Between elbow and wrist of an indoor robot, 600 a year, this link turns in an 88 mm fork; from the elbow axis, x runs to the wrist axis at 160 and y across. At the elbow it takes a 62 mm gear with output face at y 30 (38 mm across, 10 mm centre dowel, eight M4 on 27, 3 mm dowel at radius 15.5), a 42 × 7 bearing at y -27 to -34 and an 8 mm stop pin at radius 28, folding -110° to 120° under 37 N m. At the wrist it holds a 59 mm wide housing between a 46 mm gear at y 46 (four M3 and a 3 mm dowel on 54) and a 33 mm stub at y -46 (four M3 on 42, 4 mm stop pin at radius 21), and it carries a motor 28 mm square and 82 long across x 85, a 12.6 mm harness, two side covers, and underneath four M10 air unions and an M8 socket whose plugs must clear the upper arm when folded. A clamp behind the elbow holds the harness, by an M3 screw from below at x 25, y 12. The face at y -46 takes the socket block and the clamp of the roll motor's leads, on an M3 each at x 96, z -24 and x 122, z -4.5, and the neck's face at y -42 a 3 mm origin pin at x 33, z 28.

The link is a box with a bearing hub at one end and a fork at the other, full of motor and cables. Sand casting in A356 round two cores gives that shape, and the seats are milled from both sides and below.

Widths follow from the neighbours. The neck is 84 mm wide, 2 mm clear of each cheek of the elbow fork. The wide part is 92 mm, so the 82 mm motor lies across it between the covers. The wrist gap is 64 mm, leaving 2.5 mm on each side of the housing.

The torque enters through the gear's side of the hub, 9.5 mm thick and 72 mm high, with a section modulus near 8,200 mm³. The 37 N m makes under 5 MPa there, so the 6 mm walls are set by casting.

The wide part starts in a sloped nose that clears the upper arm at both ends of the fold. Windows in both sides admit the motor and fingers for its plugs. The unions and socket sit 15 mm apart on a ridge tilted 30° toward the wrist, which keeps straight plugs off the upper arm.

CAD program (build123d, mm):

```python
"""Forearm."""

import math
from collections import namedtuple
from functools import cache
from build123d import *

FORE_LENGTH = 160
LIMITS = {"J1": (-150, 150), "J2": (-60, 120), "J3": (-110, 120), "J5": (-90, 90), "J6": (-200, 200)}
OVERRUN = 1.5  # from the controller's limit to the buffer
DRAFT = 1
CAST_FILLET = 3
LEAD_IN = 0.5
PIN_GRIP = 0.02
CLEARANCE = {2.5: 2.9, 3: 3.4, 4: 4.5, 5: 5.5, 6: 6.6, 8: 9}
TAP_DEPTH, COUNTERSINK = 9.5, 2.3
UNION = (10, -14, 8)
ARM_HUB = 53
ARM_SEAM = 56
FORE_HALF, FORE_NECK, FORE_SEAM, FORE_FORK, FORE_WALL, FORE_THROAT = 36, 42, 46, 32, 6, 110
FORE_NOSE = (53.5, 35, 18)  # tip, slope, radius
FORE_NECK_EDGE, FORE_ORIGIN_HOLE, ORIGIN_PIN = 5, (33, 28), (3, 4)
FORE_ROOM_X, ELBOW_INSIDE, ELBOW_WEB = 38, 22.5, 6
FORE_WINDOW = [(63, -6), (72, -19), (103, -19)]
FORE_MOTOR_X, FORE_PLATE_SCREWS = 85, [(9, -23.5), (9, 23.5), (24, 0)]
HAND_PORT_X, HAND_PORTS, HAND_PORT_Z = 99, (-30, -15, 0, 15, 30), -41
HAND_PORT_TILT = 30  # toward the wrist: a straight plug clears the upper arm when J3 is folded, and the tubes turn in under the motor
PORT_RIDGE, PORT_TROUGH, PORT_WALL = (-12, 8.5, 41), -6.5, 7  # the ridge: back, front, half width; the back of the room in it
FORE_SLOT_X, FORE_SCREW_X, FORE_SCREW_Z = (82, 105), 117, 28.5
FORE_COVER_SCREWS = [(x, way * FORE_SCREW_Z) for x in (*FORE_SLOT_X, FORE_SCREW_X) for way in (-1, 1)]
Pin = namedtuple("Pin", "d length proud")
CLOCK_PIN = Pin(3, 8, 3)
SHORT_PIN = Pin(3, 6, 3)
Output = namedtuple("Output", "pcd screw count thread clock clock_radius centre")  # clock, centre: the link's dowels, which slide into the gear
Gear = namedtuple("Gear", "outer length flange pitch race cam ring_pcd screws bore out")
GEAR_17 = Gear(62, 26, 38, 43, 12, 5, 56, 6, 0, Output(27, 4, 8, 11, CLOCK_PIN, 15.5, Pin(10, 16, 10)))
GEAR_11 = Gear(46, 22, 28, 28, 10, 3, 40, 4, 0, Output(13.5, 3, 6, 9, SHORT_PIN, 10.5, Pin(6, 10, 6.5)))
GEAR_PILOT = 2
GEAR_ROOM = 3
OUTPUT_ROOM = 0.5
Bearing = namedtuple("Bearing", "name bore outer width race grip")  # both sealed, on the forks' stubs; grip: the middle of the k6 band of the stub's journal
B6806 = Bearing("6806", 30, 42, 7, 33.8, 0.01)
B6804 = Bearing("6804", 20, 32, 7, 23.8, 0.01)
Wave = namedtuple("Wave", "free strip width")  # three waves: 61 N/mm over 1.5 and 82 N/mm over 1.1 both give 90 N
Idler = namedtuple("Idler", "bearing flange pcd pilot reach bore stop_radius pin groove buffer wave shim_bore")
ARM_IDLER = Idler(B6806, 60, 52, 11, 22, 25, 28, 8, 9, 6, Wave(3, 0.5, 3.3), 30)
WRIST_IDLER = Idler(B6804, 50, 42, 13, 16.5, 15, 21, 4, 5, 3.5, Wave(2.6, 0.4, 3.3), 22)
WAVE_WASHER, SHIM = 1.5, 0.5  # the seat's depth below the cheek is gauged, and a shim of 0.1 to 1 is chosen that leaves the washer this height within 0.1
STOP_PINS = {"J2": (115, 29.5, 5), "J3": (180, 21.5, 3), "J5": (180, 21.5, 4)}
STOP_STEP, STOP_GAP, STOP_HEAD, STOP_SINK = 4, 0.8, (1, 2), 2.2  # the gap under the tip; the head: rim and height; its counterbore
BRANCH = 12
TWIG = 5
CLAMP_BAND = 0.8
CLAMP_LINING = 1.2
ELBOW_CLAMP_X = 25
FORE_CLAMP_X = 122
ROLL_SOCKETS = (96, -13)
ROLL_SOCKETS_FOOT = -11
CUT = Mode.SUBTRACT
CENTRE = ((0, 0),)


def polar(radius, angle, centre=(0, 0)):
    return centre[0] + radius * math.cos(math.radians(angle)), centre[1] + radius * math.sin(math.radians(angle))


def slope(angle):
    return math.tan(math.radians(angle))


def circle_of(pcd, count, start=0, centre=(0, 0)):
    return [polar(pcd / 2, start + 360 * k / count, centre) for k in range(count)]


def discs(d, spots=CENTRE):
    with BuildSketch() as s:
        with Locations(*spots):
            Circle(d / 2)
    return s.sketch


def figure(points, radius=0):
    clockwise = sum(a[0] * b[1] - b[0] * a[1] for a, b in zip(points, [*points[1:], points[0]])) < 0
    with BuildSketch() as s:
        Polygon(*(points[::-1] if clockwise else points), align=None)
        if radius:
            fillet(s.vertices(), radius)
    return s.sketch


def oblong(x0, x1, y0, y1, radius=0):
    return figure([(x0, y0), (x1, y0), (x1, y1), (x0, y1)], radius)


def slots(length, width, spots=CENTRE):
    with BuildSketch() as s:
        with Locations(*spots):
            SlotCenterToCenter(length, width)
    return s.sketch


def arc_slot(centre, radius, start, end, width):
    with BuildSketch() as s:
        with BuildLine(mode=Mode.PRIVATE):
            arc = CenterArc(centre, radius, start, end - start)
        SlotArc(arc, width)
    return s.sketch


def upright(sketch, z0, z1, mode=Mode.ADD, taper=0, plane=Plane.XY):
    """Extrudes a plan (x, y) between two heights."""
    return extrude(plane.offset(min(z0, z1)) * sketch, amount=abs(z1 - z0), taper=taper, mode=mode)


def across(sketch, y0, y1, mode=Mode.ADD, taper=0):
    """Extrudes a side view (x, z) between two values of y."""
    return upright(sketch, -y0, -y1, mode, taper, Plane.XZ)


def turned(points, mode=Mode.ADD, at=Location()):
    """Revolves a half section (r, z) about the z axis of a place."""
    return revolve(at * (Plane.XZ * figure(points)), Axis.Z.located(at), mode=mode)


def seat(at, d, depth):
    """A bore with a lead-in, sunk into the face at a place."""
    r = d / 2
    turned([(0, 1), (r + LEAD_IN + 1, 1), (r, -LEAD_IN), (r, -depth), (0, -depth)], CUT, at)


def belt_side(x, y, z=0):
    return Plane((x, y, z), x_dir=(1, 0, 0), z_dir=(0, 1, 0)).location


def cable_side(x, y, z=0):
    return Plane((x, -y, z), x_dir=(1, 0, 0), z_dir=(0, -1, 0)).location


def output_holes(gear, centre=(0, 0)):
    """As seen from the link; the gear has them flipped."""
    return circle_of(gear.out.pcd, gear.out.count, 90 + 180 / gear.out.count, centre)


def output_pin(gear, centre=(0, 0)):
    return polar(gear.out.clock_radius, 90, centre)


def output_pin_hole(gear, centre=(0, 0)):
    return discs(gear.out.clock.d - PIN_GRIP, [output_pin(gear, centre)])


def cap_pin(gear, centre=(0, 0)):
    return polar(gear.outer / 2 + 4, 180, centre)


def cap_holes(gear, centre=(0, 0)):
    return circle_of(gear.outer + 8, gear.screws, 180 / gear.screws, centre)


def stub_holes(idler, centre=(0, 0)):
    return circle_of(idler.pcd, 4, 45, centre)


def shifted(spots, dx, dy=0):
    return [(x + dx, y + dy) for x, y in spots]


def flipped(spots):
    return [(x, -y) for x, y in spots]


def clamp_radius(bore):
    return bore / 2 + CLAMP_LINING + CLAMP_BAND


def clamp_reach(bore):
    """From the middle of a clamp's loop to its screw."""
    return clamp_radius(bore) + 4


def window(points, radius, stock=0):
    return offset(figure(points, radius), -stock, mode=Mode.PRIVATE) if stock else figure(points, radius)


def stop_travel(joint, past):
    """Bearings of the pin, in the link that lies inside the fork, at so many degrees past the first touch of each buffer."""
    pin = STOP_PINS[joint][0]
    low, high = sorted(pin + 90 - a if joint == "J2" else pin + a for a in LIMITS[joint])
    return low - OVERRUN - past, high + OVERRUN + past


def stop_ends(joint, idler):
    """Bearings of the two buffers."""
    return stop_travel(joint, 2 * math.degrees(math.asin((idler.pin + idler.groove) / 4 / idler.stop_radius)))


def stop_floor(joint, seam):
    return seam - STOP_SINK - STOP_PINS[joint][1] - STOP_GAP + STOP_STEP


def stop_grooves(joint, z, seam, idler):
    """The groove with the buffers, and the deeper one whose ends stop the pin's tip; each with its floor."""
    landing = stop_travel(joint, STOP_PINS[joint][2] - math.degrees((idler.groove - idler.pin) / 2 / idler.stop_radius))
    return [(arc_slot((0, z), idler.stop_radius, *ends, idler.groove), stop_floor(joint, seam) - step) for ends, step in ((stop_ends(joint, idler), 0), (landing, STOP_STEP))]


def idle_floor(idler, seam):
    return seam - idler.reach - idler.bearing.width - WAVE_WASHER - SHIM


def stop_spot(joint, idler, x=0):
    return polar(idler.stop_radius, STOP_PINS[joint][0], (x, 0))


def stop_counterbore(idler):
    return idler.pin + 2 * STOP_HEAD[0] + 0.2


def fork_seats(joint, x, seam, gear, idler):
    """Gear bore and stub bore of a fork, with their screw holes and the stop pin's hole."""
    seat(belt_side(x, seam), gear.outer, seam)
    seat(cable_side(x, seam), idler.bearing.outer + 1, seam)
    across(discs(3, cap_holes(gear, (x, 0))), seam, seam - TAP_DEPTH, CUT)
    across(discs(CLOCK_PIN.d - PIN_GRIP, [cap_pin(gear, (x, 0))]), seam, seam - CLOCK_PIN.length + 2, CUT)
    across(discs(3, stub_holes(idler, (x, 0))), -seam, TAP_DEPTH - seam, CUT)
    across(discs(idler.pin, [stop_spot(joint, idler, x)]), -seam, 0, CUT)
    across(discs(stop_counterbore(idler), [stop_spot(joint, idler, x)]), -seam, STOP_SINK - seam, CUT)


def gear_room_floor(gear, seam):
    return seam - gear.length + GEAR_PILOT


def hub_seats(joint, z, half, seam, web, gear, idler):
    """The link inside a fork. The hole for the gear's centre dowel is reamed from the side of the idle bearing, in line with its seat."""
    face, room, centre = seam - gear.length, gear_room_floor(gear, seam), [(0, z)]
    across(discs(gear.outer + GEAR_ROOM, centre), room, seam, CUT)
    seat(belt_side(0, room, z), gear.flange + OUTPUT_ROOM, GEAR_PILOT)
    across(discs(CLEARANCE[gear.out.screw], output_holes(gear, (0, z))), 0, face, CUT)
    across(discs(gear.out.centre.d - PIN_GRIP, centre), 0, face, CUT)
    across(output_pin_hole(gear, (0, z)), 0, face, CUT)
    across(discs(idler.bearing.outer - 3, centre), -seam, face - web, CUT)
    seat(cable_side(0, half, z), idler.bearing.outer, half - idle_floor(idler, seam))
    for groove, floor in stop_grooves(joint, z, seam, idler):
        across(groove, -seam, -floor, CUT)


def countersink(d, x, y, z, way=1):
    head, hole = COUNTERSINK * d / 2, CLEARANCE[d] / 2
    turned([(0, 0), (head, 0), (hole, -way * (head - hole)), (0, -way * (head - hole))], CUT, Pos(x, y, z))


def fore_outline(inset=0):
    """The wide part of the forearm; its nose clears the upper arm at both ends of J3."""
    tip, lean, radius = FORE_NOSE
    half, tip = FORE_HALF - inset, tip + inset / math.cos(math.radians(lean))
    corner = tip + half * slope(lean)
    with BuildSketch() as s:
        with BuildLine():
            Polyline((FORE_LENGTH, half), (corner, half), (tip, 0), (corner, -half), (FORE_LENGTH, -half))
            ThreePointArc((FORE_LENGTH, -half), (FORE_LENGTH + half, 0), (FORE_LENGTH, half))
        make_face()
        fillet(s.vertices().group_by(Axis.X)[1], 9 - inset)
        fillet(s.vertices().sort_by(Axis.X)[0], radius - inset)
    return s.sketch


def fork_gap(sketch, half):
    with BuildPart() as p:
        across(sketch, 0, -half, taper=DRAFT)
        fillet(p.edges().group_by(Axis.Y)[0], CAST_FILLET - 1)
        mirror(about=Plane.XZ)
    return p.part


def port_section(back, front, low, high, radius=0):
    """A side view (x, z), measured along the seat of the hand's ports and inward from it."""
    return Pos(HAND_PORT_X, HAND_PORT_Z) * Rot(0, 0, HAND_PORT_TILT) * oblong(back, front, low, high, radius)


@cache
def forearm_skin(stock=0):
    swell = FORE_SEAM * slope(DRAFT)
    with BuildPart() as p:
        across(slots(FORE_THROAT, 2 * (FORE_HALF + swell), [(FORE_THROAT / 2, 0)]), 0, -FORE_NECK, taper=DRAFT)
        fillet(p.edges().group_by(Axis.Y)[0], FORE_NECK_EDGE)
        across(fore_outline(-swell), 0, -FORE_SEAM - stock, taper=DRAFT)
        across(port_section(*PORT_RIDGE[:2], -1 - stock, 2 * PORT_WALL), 0, -PORT_RIDGE[2], taper=DRAFT)
        mirror(about=Plane.XZ)
    return p.part


def forearm_gap():
    return fork_gap(oblong(FORE_THROAT, FORE_LENGTH + FORE_HALF + 17, -FORE_HALF - 17, FORE_HALF + 17, 8), FORE_FORK)


def forearm_window(stock=0):
    return window(FORE_WINDOW + flipped(FORE_WINDOW[::-1]), 4.5, stock)


def port_plane():
    return Plane(Pos(HAND_PORT_X, 0, HAND_PORT_Z) * Rot(0, -HAND_PORT_TILT, 0))


def elbow_clamp_screw():
    return ELBOW_CLAMP_X, clamp_reach(BRANCH), -FORE_HALF - 0.7


def roll_lead_screws():
    """For the clamp's pillar and the socket block's foot."""
    x, z = ROLL_SOCKETS
    return [(FORE_CLAMP_X, z + clamp_reach(TWIG)), (x, z + ROLL_SOCKETS_FOOT)]


@cache
def forearm_room(stock=0, past=1):
    high, half = FORE_HALF - FORE_WALL, FORE_NECK - FORE_WALL
    with BuildPart() as p:
        across(oblong(FORE_ROOM_X, FORE_THROAT - FORE_WALL, -high, high), -half, half)
        fillet(p.edges(), CAST_FILLET)
        across(slots(FORE_ROOM_X + 5, 2 * high, [((FORE_ROOM_X + 5) / 2, 0)]), -ELBOW_INSIDE, ELBOW_INSIDE)
        across(port_section(PORT_TROUGH, PORT_RIDGE[1], PORT_WALL, 3 * PORT_WALL, 1.5), -half, half)
        across(forearm_window(stock), -FORE_SEAM - past, FORE_SEAM + past)
    return p.part


def port_seat():
    back, front, half = PORT_RIDGE
    return oblong(back - 3, front + 0.5, -half - 7, half + 7, 7)


with BuildPart() as p:
    add(forearm_skin())
    add(forearm_room(), mode=CUT)
    add(forearm_gap(), mode=CUT)
    hub_seats("J3", 0, FORE_NECK, ARM_SEAM, ELBOW_WEB, GEAR_17, ARM_IDLER)
    fork_seats("J5", FORE_LENGTH, FORE_SEAM, GEAR_11, WRIST_IDLER)
    for way in (-1, 1):
        across(discs(3, FORE_COVER_SCREWS), way * FORE_SEAM, way * (FORE_SEAM - TAP_DEPTH), CUT)
    across(discs(3, shifted(FORE_PLATE_SCREWS, FORE_MOTOR_X)), FORE_SEAM, FORE_SEAM - TAP_DEPTH, CUT)
    across(discs(3, roll_lead_screws()), -FORE_SEAM, TAP_DEPTH - FORE_SEAM, CUT)
    across(discs(ORIGIN_PIN[0], [FORE_ORIGIN_HOLE]), -FORE_NECK, ORIGIN_PIN[1] - FORE_NECK, CUT)
    upright(port_seat(), -FORE_HALF, 0, CUT, plane=port_plane())
    for y in HAND_PORTS:
        upright(discs(UNION[0] if y else 8, [(0, y)]), 0, PORT_WALL + 1, CUT, plane=port_plane())
    upright(discs(CLEARANCE[3], [elbow_clamp_screw()[:2]]), -ARM_HUB, 0, CUT)
    countersink(3, *elbow_clamp_screw(), -1)

result = p.part
```
